- Job: hold two guide rollers that lead a helicopter's tail belt from a wide pulley into its boom.
- Datum: midway between the rollers, z = 0 at the belt's middle, y aft.
- Roller axes are vertical, at x = ±16.9 mm, y = 0.
- Each roller is a stack of two flanged ball bearings, 4 x 16 x 5 mm with 18 mm flanges at top and bottom. The upper inner ring ends at z = 5; the outer rings must turn freely.
- The belt runs between the rollers and pushes each one outward with about 40 N.
- The bar spans two upright plates with inner faces at x = ±28 mm.
- One per helicopter, 1,000 a year.

A bar above the belt can hold both rollers from one side, which leaves the belt's path open. It is milled from 6061-T6, 56 x 15 x 7 mm, and anodised.

Under each roller position a boss 6.6 mm in diameter stands 1 mm proud. It touches only the bearing's inner ring, so the 18 mm flange turns clear of the bar.

An M4 thread runs through bar and boss, 8 mm in all. An M4 x 16 screw from below passes the 10 mm stack and leaves 6 mm in the thread. The belt pulls 5 mm below the boss: 40 N x 5 mm on the screw's 3.14 mm core is about 66 MPa.

Two M3 holes in each end, 8 mm apart and 9 mm deep, fix the bar to the plates and stop it from tipping.

The part in CadQuery (millimetres):

```python
"""Roller bar. Here z = 0 is the middle of the bar's thickness, 9.5 mm above the belt's middle."""

import math
import cadquery as cq

SIDES = (1, -1)
TAPPED = 9
INSIDE = 28
BLOCK = 7
BELT_PITCH = 3
BELT_OUT = 0.8
TAIL_TEETH = 17
TAIL_R = TAIL_TEETH * BELT_PITCH / (2 * math.pi)
ROLLER_D = 16
ROLLER_W = 5
ROLLER_BAR_Z = 163.5
ROLLER_X = TAIL_R + BELT_OUT + ROLLER_D / 2
BOOM_Z = 154


def side_holes(body, places, depth=TAPPED, d=3):
    """Tapped holes in both ends of a cross member, at (y, z)."""
    for end in (">X", "<X"):
        body = body.faces(end).workplane(origin=(0, 0, 0)).pushPoints(places).hole(d, depth)
    return body


rollers = [(s * ROLLER_X, 0) for s in SIDES]

bar = (
    cq.Workplane("XY")
    .box(2 * INSIDE, 15, BLOCK)
    .edges("|Z")
    .fillet(1)
)
bosses = (
    cq.Workplane("XY")
    .pushPoints(rollers)
    .circle(3.3)
    .extrude(BOOM_Z + ROLLER_W - ROLLER_BAR_Z)
)
bar = (
    bar.union(bosses)
    .faces(">Z")
    .workplane(origin=(0, 0, 0))
    .pushPoints(rollers)
    .hole(2 * 2)
)
bar = side_holes(bar, [(4 * s, 0) for s in SIDES])

result = bar
```
